- Keeps two lead batteries in place on the steel base plate of a serving robot. They slide in and out from behind.
- Datum: the middle of the batteries' front faces, on the plate's top.
- Batteries: side by side, 196.2 mm across together, 151 long, 95 high, each size within 1 mm; 8.2 kg in all.
- Foam, when squeezed, takes 9 mm ahead of them, 3 at each side and 3 on top.
- Terminal blades rise 6 mm from the lids, 137.5 mm behind the datum. Ahead of them, a polarity stop 8 mm thick must hang over the lids, above the foam.
- The plate is 4 mm thick, with two slots 20.3 × 3.3 mm, 205.2 mm apart, centred 50.5 mm behind the datum.
- A deck lies 125 mm above the plate.
- An angle, screwed to the plate behind the batteries, presses them forward against the foam.
- Worst load: the robot falls on its face. As it lies there, the batteries' weight of 80 N presses forward; the blow of the fall comes on top.
- 100 a year.

The batteries need walls on three sides and a free way out behind, which makes a tunnel with a lip in front. One laser-cut blank of 1.5 mm steel folds to both. It is welded to the plate and powder coated with it.

- Inside width 202.2 mm: the batteries plus 3 mm of foam at each side.
- Inside height 106 mm: 95 for the battery, 3 for foam and 8 for the polarity stop. The roof then clears the blades by 5 mm.
- The band is 60 mm long and ends well ahead of the terminals, so they stay in reach.
- A tongue 110 mm wide runs forward from the roof and turns down 49 mm, 9 mm ahead of the batteries. With the robot on its face, 80 N acts about 30 mm below the bend: 2,400 N mm over 41 mm³ is 58 MPa, a quarter of the steel's yield. The blow of the fall is not in this sum. The lip bends for good from about 320 N, four times the batteries' weight, so the strap must be checked after a fall before the robot runs again.
- Tabs 20 mm long drop through the plate's slots and place the strap for welding.

The part in FreeCAD (millimetres):

```python
"""Battery strap. A tunnel over both batteries, which slide into it from behind until they meet the cushion on its lip.

The origin lies midway between the tabs, on the plate's top, 50.5 behind the batteries' front faces; y points to the rear.
"""

import FreeCAD as App
import Part
from FreeCAD import Vector

FIT = 0.1  # half the gap between the two batteries
CHASSIS_T = 4
BRIDGE_TAB = 20
BATTERY = (151, 98, 95)
BATTERY_Y = 165
BATTERY_X = BATTERY[1] / 2 + FIT
STRAP_Y, STRAP_T, STRAP_W, STRAP_LIP = 140, 1.5, 60, (110, 50)
LINTEL_T = 8
CUSHION = (12, 9)
SIDE_PAD = (4, 3)
STRAP_X, STRAP_H = BATTERY_X + BATTERY[1] / 2 + SIDE_PAD[1], BATTERY[2] + SIDE_PAD[1] + LINTEL_T
STRAP_FRONT = BATTERY_Y - BATTERY[0] / 2 - CUSHION[1]


def folded(path, t, width):
    """A strip bent to the path of its middle, with an inside radius of one thickness.

    The path's bends are square and all turn the same way.
    """
    runs = [(b - a).normalize() for a, b in zip(path, path[1:])]
    across = runs[0].cross(runs[1])
    inward = [across.cross(run) * (t / 2) for run in runs]
    offsets = [inward[0]] + [a + b for a, b in zip(inward, inward[1:])] + [inward[-1]]
    outer = [p - o for p, o in zip(path, offsets)]
    inner = [p + o for p, o in zip(path, offsets)]

    outline = Part.makePolygon(outer + inner[::-1] + outer[:1])
    outline.translate(across * (-width / 2))
    strip = Part.Face(outline).extrude(across * width)
    for corners, radius in ((outer[1:-1], 2 * t), (inner[1:-1], t)):
        edges = [e for e in strip.Edges if any(e.CenterOfMass.isEqual(p, 1e-3) for p in corners)]
        strip = strip.makeFillet(radius, edges)
    return strip


t, (wide, deep) = STRAP_T, STRAP_LIP
x, y, top = STRAP_X + t / 2, STRAP_FRONT - STRAP_Y - t / 2, STRAP_H + t / 2
strap = folded([Vector(-x, 0, 0), Vector(-x, 0, top), Vector(x, 0, top), Vector(x, 0, 0)], t, STRAP_W)
lip = folded([Vector(0, y, top - deep), Vector(0, y, top), Vector(0, 0, top)], t, wide)
tabs = [
    Part.makeBox(t, BRIDGE_TAB, CHASSIS_T, Vector(side - t / 2, -BRIDGE_TAB / 2, -CHASSIS_T))
    for side in (x, -x)
]

result = strap.multiFuse([lip] + tabs).removeSplitter()
Part.show(result)
```
